- Job: upper surface of a drone's right outer wing panel; with the lower skin it forms a box that resists twist.
- Datum: trailing edge at the root. The panel runs 1,070 mm outboard and rises 2°.
- Chord c: 415 mm at the root, 262 at the tip; the trailing edge moves 83 forward.
- Section above the flat underside: cubic curve with control points (0, 1.3), (0.7c, 0.95 + 0.218c), (0.992c, 0.95 + 0.12c), (c, 0.95 + 0.04c).
- Carried by ribs at 2, 204, 390, 669, 874 and 1,068 outboard, a nose strip 11 deep, a spar cap 20 wide whose middle runs straight outboard 268 ahead of the datum, and a wedge 6 to 16 ahead of the trailing edge, which ends at the aileron. From there to the tip a plywood web, 56.25 to 59.25 ahead of the trailing edge, carries the skin's rear edge and closes the box.
- Aileron: 56 deep, from 402 along the trailing edge to the tip.
- Torsion: 10 N m at the root.
- Rain and sun. No laminating at the maker.
- 40 a year.

Twist is the main load, and the skin must be light. Birch plywood of 0.8 mm, with its grain at 45° to the span, puts its fibres along the diagonal tension and compression that shear causes. The root section encloses about 16,000 mm², so 10 N m gives 10,000/(2 × 16,000 × 0.8) = 0.4 MPa. Handling and flatness between ribs set the thickness, not strength.

Straight lines join the root and tip sections, so the sheet bends in one direction only. It is cut flat by laser and steamed over a form.

The skin stops about 5 mm short of the leading edge at the root. The tightest part of the nose is left to the solid strip, on which the skin laps.

At the rear, a cut-out begins 3 mm inboard of the aileron and reaches 56.25 mm forward, 0.25 mm past the hinge line. Its inner corner has a 2 mm radius. Paint keeps the water out.

The part in CadQuery (millimetres):

```python
"""Right upper skin."""

import math
import cadquery as cq

SEAM = 0.3  # gap between neighbouring shells
SPAN = 3200
WING_Z, WING_TE, ROOT_CHORD = 469, -370, 415
TIP_TE, TIP_CHORD, TIP_CAP = -286, 260, 14
SEAM_X, DIHEDRAL = 516, 2
EDGE = 1.3  # thickness of every trailing edge
SKIN = 0.8
NOSE_V, NOSE_RISE = 0.95, 0.04  # the nose lies at v = NOSE_V + NOSE_RISE * chord
UPPER_END = 0.9
CROWN = ((0.992, 0.12), (0.7, 0.218))  # handles of the upper curve, in chords
FLAP, HINGE_GAP = 56, 0.25  # skin and surface each end so far from the hinge line
AILERON_LENGTH = 684


def tan(degrees):
    return math.tan(math.radians(degrees))


def panel_station(x):
    f = (x - SEAM_X) / (SPAN / 2 - SEAM_X)
    return x, WING_TE + f * (TIP_TE - WING_TE), WING_Z + (x - SEAM_X) * tan(DIHEDRAL), ROOT_CHORD + f * (TIP_CHORD - ROOT_CHORD)


def station_plane(station):
    return cq.Plane(station[:3], (0, 1, 0), (1, 0, 0))


def upper_curve(chord, inset):
    """The upper curve of a section, as four control points from its rear end to the nose."""
    nose = (chord - inset, NOSE_V + NOSE_RISE * chord)
    (a, b), (c, d) = [(u * chord, NOSE_V + v * chord) for u, v in CROWN]
    tail = ((2.05 * inset - EDGE) * c / (d - EDGE), inset) if inset > 0 else (inset, EDGE - inset)
    return [tail, (c + 0.3 * inset, d - 1.1 * inset), (a - 1.2 * inset, b - 1.3 * inset), nose]


def blend(points, *params):
    """De Casteljau's steps on the control points, one for each parameter; three equal ones give a point of the curve."""
    for t in params:
        points = [((1 - t) * p[0] + t * q[0], (1 - t) * p[1] + t * q[1]) for p, q in zip(points, points[1:])]
    return points[0]


def closest(points, target):
    """The parameter at which the curve is closest to the target."""
    low, high = 0.0, 1.0
    for _ in range(60):
        t = (low + high) / 2
        (x, y), p, q = blend(points, t, t, t), blend(points, t, t, 0), blend(points, t, t, 1)
        if (x - target[0]) * (q[0] - p[0]) + (y - target[1]) * (q[1] - p[1]) < 0:
            low = t
        else:
            high = t
    return (low + high) / 2


def trim(points, t0, t1):
    """The control points of the part of the curve between two parameters."""
    return [blend(points, *[t0] * (3 - k), *[t1] * k) for k in range(4)]


def skin_section(station):
    """The closed outline of the upper skin, from the rear to the nose strip and back."""
    outside, inside = [upper_curve(station[3], inset) for inset in (0, SKIN)]
    outer = trim(outside, closest(outside, inside[0]), UPPER_END)
    inner = trim(inside, 0, closest(inside, outer[-1]))
    return (
        cq.Workplane(station_plane(station))
        .bezier(outer)
        .lineTo(*inner[-1])
        .bezier(inner[::-1])
        .close()
        .val()
    )


def underside(station, x):
    """The flat underside of the wing; X runs along the trailing edge."""
    origin, beyond = (cq.Vector(*station(k)[:3]) for k in (x, x + 100))
    return cq.Plane(origin, beyond - origin, (beyond - origin).cross(cq.Vector(0, 1, 0)))


PANEL_BASE = underside(panel_station, SEAM_X)
PANEL_ROOT, PANEL_END = SEAM_X + SEAM, SPAN / 2 - TIP_CAP
PANEL_HINGE = PANEL_BASE.toLocalCoords(cq.Vector(*panel_station((SPAN - AILERON_LENGTH) / 2)[:3]))
WEDGE_END = PANEL_HINGE.x - AILERON_LENGTH / 2 - 3  # along the trailing edge, at the aileron


def make_right_upper_skin():
    # a straight loft between two stations, in the frame of the underside
    skin = cq.Solid.makeLoft([skin_section(panel_station(x)) for x in (PANEL_ROOT, PANEL_END)], True)
    skin = skin.moved(cq.Location(PANEL_BASE).inverse)
    # cut-out for the aileron
    length = AILERON_LENGTH + 50
    cutout = (
        cq.Workplane("XY")
        .center(WEDGE_END + length / 2, HINGE_GAP)
        .rect(length, 2 * FLAP)
        .extrude(50, both=True)
        .edges("|Z")
        .fillet(2)
    )
    return cq.Workplane(obj=skin).cut(cutout)


result = make_right_upper_skin()
```
